Inside each track of a robot sits a battery box, 285 x 124 mm outside with walls of 4 mm at the ends and 3 along the sides, and this door shuts it against a hose. Measured from the box's mouth, three packs stand out by 34 mm and their plugs by 42, a foam seal is squeezed to 1.35 mm, and nothing may pass the track's edge at 54. The door turns on 4 mm pins 18 mm beyond the mouth and 8.5 outside one end, round 15 mm wide leaves at 34 mm either side of the middle; at the other end an M6 swing bolt stands 170 mm from the centre. If the robot lies on its side, the door holds 4.2 kg of packs through a 15 mm foam pad glued to its inside, and outside it carries six glued rubbing plates, 4 mm thick; yearly need, 100.

The packs stand out of the box, so the door has to be a deep tray. At 100 a year I mill it from 6061-T6 block, without a tool.

It is 47.7 mm deep, and its outer face lies 49 mm beyond the box's mouth. The 4.5 mm skin leaves 2.5 mm over the plugs. Its walls repeat the box's 4 and 3 mm, so both rims press on the same band of foam. A 1 mm chamfer inside the rim leads the door over the packs, and leaves 3 mm of flat rim at the ends and 2 mm along the sides to press the foam.

Two pairs of knuckles, each 8 mm wide, take the pressed pins. At the other end a 10 mm thick lug has an open slot of 6.6 mm, so the bolt swings out once its nut is four turns back and a hand presses the door shut: the nut must rise 3.3 mm to pass the lug's tip, and the squeezed foam pad would lift the lug after it.

The rubbing plates lie in pockets 2.5 mm deep. They stand 1.5 mm proud and take the scrapes, still inside the track's edge.

CAD program (FreeCAD, mm):

```python
"""Battery door. z looks outward from the middle of the box's back, so the box's mouth lies at z = 104."""

import math
import FreeCAD as App
import Part
from FreeCAD import Vector

CLEAR = {2: 2.4, 3: 3.4, 4: 4.5, 5: 5.5, 6: 6.6, 8: 9}
PRINTED_PLAY = 0.35
FOAM_SEAM = 1.35
BOX_L = 285
BOX_H = 124
BOX_D = 104
DOOR_D = 153
BOX_WALLS = (4, 3)
BOX_HINGE = (-151, 122)
HINGES = (-34, 34)
BOX_LATCH = (170, 0)
DOOR_LUG = 10
FENDERS, FENDER_W, FENDER_H, FENDER_LEAN = (-93, 0, 93), 34, 44, 18


def poly(corners):
    """A face from (x, y, corner radius) points."""
    points = [Vector(x, y, 0) for x, y, r in corners]
    starts, mids, ends = [], [], []
    for i, p in enumerate(points):
        r = corners[i][2]
        back = (points[i - 1] - p).normalize()
        on = (points[(i + 1) % len(points)] - p).normalize()
        half = back.getAngle(on) / 2
        reach = r / math.tan(half)
        starts.append(p + back * reach)
        mids.append(p + (back + on).normalize() * (r / math.sin(half) - r))
        ends.append(p + on * reach)
    edges = []
    for i in range(len(points)):
        if corners[i][2]:
            edges.append(Part.Arc(starts[i], mids[i], ends[i]).toShape())
        edges.append(Part.LineSegment(ends[i], starts[(i + 1) % len(points)]).toShape())
    return Part.Face(Part.Wire(edges))


def panel(w, h, r=0):
    return poly([(-w / 2, -h / 2, r), (w / 2, -h / 2, r), (w / 2, h / 2, r), (-w / 2, h / 2, r)])


def slot(a, b, d):
    a, b = Vector(a[0], a[1], 0), Vector(b[0], b[1], 0)
    along = (b - a).normalize() * (d / 2)
    left = Vector(-along.y, along.x, 0)
    return Part.Face(Part.Wire([
        Part.LineSegment(a - left, b - left).toShape(),
        Part.Arc(b - left, b + along, b + left).toShape(),
        Part.LineSegment(b + left, a + left).toShape(),
        Part.Arc(a + left, a - along, a - left).toShape(),
    ]))


def pad(face, a, b):
    """Extrudes from a to b along z."""
    return face.translated(Vector(0, 0, a)).extrude(Vector(0, 0, b - a))


def box_room(less=0):
    return panel(BOX_L - 2 * BOX_WALLS[0] - less, BOX_H - 2 * BOX_WALLS[1] - less, 10.5)


def latch_lug():
    """The latch's lug, with a foot inside the end wall."""
    side = BOX_L / 2
    foot = 20 - (side - 140) / 2
    neck, tip = BOX_LATCH[0] - 10, BOX_LATCH[0] + 12
    half = [(140, 30, 0), (side, 30, 0), (side, foot, 10.5), (neck, 10, 10.5), (tip, 10, 0)]
    return poly([(x, -y, r) for x, y, r in half] + half[::-1])


def hinge_lug(x, y0, y1):
    """One hinge lug, with a foot inside the end wall."""
    side = -BOX_L / 2
    return poly([
        (side + 2.5, y0 - 6.5, 0), (side + 2.5, y1 + 6.5, 0), (side, y1 + 6.5, 0), (side, y1, 5.5),
        (x - 6, y1, 2), (x - 6, y0, 2), (side, y0, 5.5), (side, y0 - 6.5, 0),
    ])


def latch_slot(width=CLEAR[6], back=0):
    return slot((BOX_LATCH[0] - back, 0), (BOX_LATCH[0] + 20, 0), width)


def fender_outline(grown=0):
    w, h, lean = FENDER_W / 2 + grown, FENDER_H / 2 + grown, FENDER_LEAN / 2
    r = 2.2 + grown
    return poly([(-w - lean, -h, r), (w - lean, -h, r), (w + lean, h, r), (lean - w, h, r)])


(x, z), rim = BOX_HINGE, BOX_D + FOAM_SEAM
door = pad(panel(BOX_L, BOX_H, 5), rim, DOOR_D)
door = door.makeChamfer(2, [e for e in door.Edges if abs(e.CenterOfMass.z - DOOR_D) < 1e-4])

lugs = [pad(latch_lug(), rim, rim + DOOR_LUG)]
for y in HINGES:
    for y0 in (y - 16, y + 8):
        lugs.append(pad(hinge_lug(x, y0, y0 + 8), z - 6, z + 6))
door = door.multiFuse(lugs).removeSplitter()
door = door.cut(Part.makeCylinder(2, BOX_H, Vector(x, -BOX_H / 2, z), Vector(0, 1, 0)))

door = door.cut(pad(box_room(), rim, DOOR_D - 4.5)).removeSplitter()
mouth = [
    e for e in door.Edges
    if abs(e.CenterOfMass.z - rim) < 1e-4
    and abs(e.CenterOfMass.x) < BOX_L / 2 - BOX_WALLS[0] + 0.5
    and abs(e.CenterOfMass.y) < BOX_H / 2 - BOX_WALLS[1] + 0.5
]
door = door.makeChamfer(1, mouth)  # leads it over the packs
door = door.cut(pad(latch_slot(), rim, rim + DOOR_LUG))

grooves = [slot((-132, y), (132, y), 2.2) for y in range(-44, 45, 22)]
for groove in grooves:
    door = door.cut(pad(groove, DOOR_D - 0.6, DOOR_D))
ahead = [x - FENDER_W / 2 - 4 for x in FENDERS]  # a groove follows each chevron's leading edge
for x in ahead:
    for way in (-1, 1):
        groove = slot((x - FENDER_LEAN / 2, way * 2.5), (x + FENDER_LEAN / 4, way * (2.5 + 0.75 * FENDER_H)), 2.2)
        door = door.cut(pad(groove, DOOR_D - 0.6, DOOR_D))

upper = pad(fender_outline(PRINTED_PLAY), DOOR_D - 2.5, DOOR_D + 1.5)
lower = upper.mirror(Vector(0, 0, 0), Vector(0, 1, 0))
for x in FENDERS:
    door = door.cut(upper.translated(Vector(x, FENDER_H / 2 + 2.5, 0)))
    door = door.cut(lower.translated(Vector(x, -FENDER_H / 2 - 2.5, 0)))

result = door.removeSplitter()
Part.show(result)
```
